- Carries the nut of a vertical lead screw (Tr8 × 2) and lifts an engraver's slide from below, yet can sink 3 mm away from it.
- Datum: the lifting face, z up, on the screw's axis.
- Slide's arm: 5 mm thick, bored 14.1, rests on the lifting face.
- Lead nut: bronze, 11 diameter × 16 long.
- Spring collar: M14 × 1 inside, 22 mm of thread; that thread's lower end is set by hand between z 25 and 39.
- A shoulder screw, M3 × 4 thread, comes down through the arm 13.2 ahead of the axis and stops rotation.
- An inductive sensor, 5 mm across, looks down 15.3 behind the axis from z 0.3; range 0.6 on brass, 1.5 on steel.
- Below the arm it sinks through a slot 23 wide.
- Lifting force 280 N at stall; 400 pieces a year.

I turn the sleeve from brass. The collar on it is adjusted by hand, and brass threads run smoothly without grease. The sensor's range on brass, 0.6 mm, still covers the 0.3 gap.

The body is 14 in diameter and 51 long. With the collar at its highest, from z 39, that leaves 12 mm of thread engaged. The thread starts at z 18. The nut is set in an 11.04 bore that ends at z 12, so the thin wall there, 1.5 mm, isn't cut by the thread as well. Above the nut the bore is 8.6 and clears the screw.

The flange is 36 across, because the sensor's far edge lies 17.8 from the axis. It is cut to 21 wide, 1 mm a side in the slot. At 4 mm thick it takes the full M3 thread of the shoulder screw. That screw holds the nut's torque: 0.28 N m at 13.2 mm is only 21 N.

The model, in CadQuery:

```python
"""Z sleeve. The flange's top is z = 0. It holds the lead nut below, set in retaining compound, and the collar, on M14 x 1, above."""

import cadquery as cq

Z_SCREW_D = 8
SLEEVE_D, SLEEVE_LONG, SLEEVE_FLANGE, SLEEVE_FLANGE_T, SLEEVE_FLAT, KEEPER_R = 14, 51, 36, 4, 10.5, 13.2

Z_NUT_D = 11
Z_NUT_LONG = 16


def sleeve_profile():
    low, seat, bore = -SLEEVE_FLANGE_T, Z_NUT_D + 0.04, Z_SCREW_D + 0.6
    return [(seat, low + 0.3), (seat + 0.6, low), (SLEEVE_FLANGE, low), (SLEEVE_FLANGE, 0), (SLEEVE_D, 0), (SLEEVE_D, SLEEVE_LONG - 0.7), (SLEEVE_D - 1.4, SLEEVE_LONG), (bore, SLEEVE_LONG),
            (bore, low + Z_NUT_LONG), (seat, low + Z_NUT_LONG)]


flats = cq.Workplane("XY", origin=(0, 0, -SLEEVE_FLANGE_T)).box(
    2 * SLEEVE_FLAT, 2 * SLEEVE_FLANGE, SLEEVE_FLANGE_T + SLEEVE_LONG, centered=(True, True, False)
)

sleeve = (
    cq.Workplane("XZ")
    .polyline([(d / 2, z) for d, z in sleeve_profile()])
    .close()
    .revolve(360, (0, 0), (0, 1))
    .intersect(flats)
    .faces("<Z")
    .workplane(origin=(0, -KEEPER_R, -SLEEVE_FLANGE_T))
    .hole(3, SLEEVE_FLANGE_T)
)

result = sleeve
```
